Close the upper front of a white benchtop cabinet. Behind the opening is only tank insulation, 77 mm back, so no air has to pass.

Heights are from the bench, widths from the centreline, in mm. The side walls turn in at the front and offer two flat faces, from 158.9 to 192.5 on either side. Tapped M4 holes in them sit at ±168, heights 275 and 450. A separate grille ends at height 255 below. Above, the deck's skirt hangs down to 467, with its inner face 2.0 in front of those flat faces. The deck's underside is at 490.8.

The panel goes on after the deck. It gets wiped, bumped and looked at, and must be earthed. Yearly need: 2,000.

Nothing here needs a fold. The panel lies on two faces and is held at four points, so I make it a flat sheet of 1.2 mm DC01, punched and powder-coated white to match the cabinet. The coat is masked where the screws earth it.

It is 353.8 mm wide and laps each side wall by 18 mm. That puts the screws about 9 mm in from its edges. The height is 223.5 mm. The lower edge leaves 1 mm to the grille, and the upper edge ends at 479.5, hidden 12.5 mm behind the skirt. The sheet is thin enough to slide up into the 2.0 mm gap there with the deck on.

The four holes are 4.8 mm for M4 and take up the scatter of the bends in the side walls. A flat sheet over a 318 mm span can drum, which I accept for a part with no forming.

The model, in FreeCAD:

```python
"""Front panel, upright and facing +X.

The origin is the middle of its back face, on the centreline and 367.75 mm above the bench.
"""

import FreeCAD as App
import Part
from FreeCAD import Vector

X = Vector(1, 0, 0)
BOTH = (-1, 1)
T = 1.2
M4_CLEAR = 4.8
COVER_GAP = 0.4  # room for the powder coat and the scatter of the bends
DECK_W = 393
CASE_X = 213.3
CASE_Y = DECK_W / 2 - T - COVER_GAP
CASE_TOP = 479.5
RETURN = 36
GRILLE_TOP = 255
FRONT_AT = Vector(CASE_X, 0, (GRILLE_TOP + 1 + CASE_TOP) / 2)
FRONT_SCREWS = [Vector(CASE_X + T, 168 * s, z) for s in BOTH for z in (275, 450)]


def holes(spots, d=M4_CLEAR, start=-3, end=3):
    return [Part.makeCylinder(d / 2, end - start, p + X * start, X) for p in spots]


length = 2 * CASE_Y - RETURN
width = CASE_TOP - GRILLE_TOP - 1
panel = Part.makeBox(T, length, width, Vector(0, -length / 2, -width / 2))

result = panel.cut(holes([p - FRONT_AT for p in FRONT_SCREWS]))
Part.show(result)
```
